Drilled oil ways in a damper's aluminium body break out at its surface and have to be closed for good. 2,400 plugs a year, one design for every place.

Port, as depth from the surface:
- M5 × 0.5 thread to 3.3 mm, then 4.5 mm clear to 4.1 mm;
- a 90° cone down to a 3.5 mm bore, reached at 4.6 mm;
- the bore runs on to 7.7 mm at least.

The plug has to:
- hold oil at 230 bar, pulsing at every step, without weeping;
- come to rest at a definite depth, so that it never blocks a crossing oil way;
- end flush with the surface, since other parts pass close by;
- use an O-ring of 2 mm inside diameter and 1 mm cord;
- stand sweat and damp on its outer face.

At 230 bar the 3.5 mm bore pushes with 23 × 9.6 = 221 N, little for an M5 thread. Sealing and depth decide the shape.

The plug is turned from stainless 303 in one chucking, so spigot, cone and thread run true to each other. Its 45° flank seats on the port's cone. That metal stop fixes the depth: the tip ends 7 mm down, short of the bore's end, and the outer face lies flush. The thread also tightens against a solid seat and not against rubber.

The seal is separate. The O-ring lies on the spigot at 5.7 mm, in a groove 1.9 mm across at its root. The gap to the bore is 0.8 mm, which squeezes the 1 mm cord by a fifth. The spigot has only 0.05 mm of play, so the ring can't be forced past it.

A 2.5 mm hexagon socket, 1.8 mm deep, takes the key without a head standing out.

CAD program (CadQuery, mm):

```python
"""Oil plug."""

import math
import cadquery as cq

RUN = 0.05
SQUEEZE = 0.2
FINE = 0.5  # pitch of the damper's fine threads
OIL_PLUG, OIL_PLUG_BORE, OIL_PLUG_KEY = 5, 3.5, 2.5
PLUG_THREAD, PLUG_STEP, PLUG_SEAL, PLUG_L, PLUG_KEY_DEPTH = 3.3, 4.1, 5.7, 7, 1.8  # from the outer face


def groove(d, root_d, z, width):
    """A square groove on a diameter d, with its middle at z."""
    return [(d / 2, z - width / 2), (root_d / 2, z - width / 2), (root_d / 2, z + width / 2), (d / 2, z + width / 2)]


def seal_groove(bore_d, z):
    """The groove that squeezes an O-ring of 1 mm cord against the bore."""
    return groove(bore_d - RUN, bore_d - 2 * (1 - SQUEEZE), z, 1.4)


def seated_thread(bore_d, d, pitch, step, thread, top):
    """From a spigot upward: the cone that seats in a port, the relief, and the thread."""
    root, foot = d / 2 - 0.65 * pitch, step - (d - pitch - bore_d) / 2
    return [((bore_d - RUN) / 2, foot - RUN / 2), (root, foot + root - bore_d / 2), (root, thread), (d / 2, thread + 0.65 * pitch), (d / 2, top - 0.3), (d / 2 - 0.3, top)]


def half_section(outside):
    """The section to revolve, closed on the axis."""
    return cq.Workplane("XZ").polyline([*outside, (0, outside[-1][1]), (0, outside[0][1])]).close()


def hexagon(across_flats):
    return cq.Workplane("XY").polygon(6, across_flats / math.cos(math.radians(30)))


def cone_plug_section(d, bore_d):
    """From the inner end to the outer face at 0: spigot with its O-ring, cone and thread."""
    r = (bore_d - RUN) / 2
    return [(r - 0.2, -PLUG_L), (r, 0.2 - PLUG_L), *seal_groove(bore_d, -PLUG_SEAL), *seated_thread(bore_d, d, FINE, -PLUG_STEP, -PLUG_THREAD, 0)]


OIL_PLUG_SECTION = cone_plug_section(OIL_PLUG, OIL_PLUG_BORE)
PLUG_PILOT = PLUG_KEY_DEPTH + 0.3

plug = (
    half_section(OIL_PLUG_SECTION)
    .revolve(360, (0, 0), (0, 1))
    .cut(hexagon(OIL_PLUG_KEY).extrude(-PLUG_KEY_DEPTH))
    .cut(cq.Workplane("XY").circle(OIL_PLUG_KEY / 2).extrude(-PLUG_PILOT))
)

result = plug
```
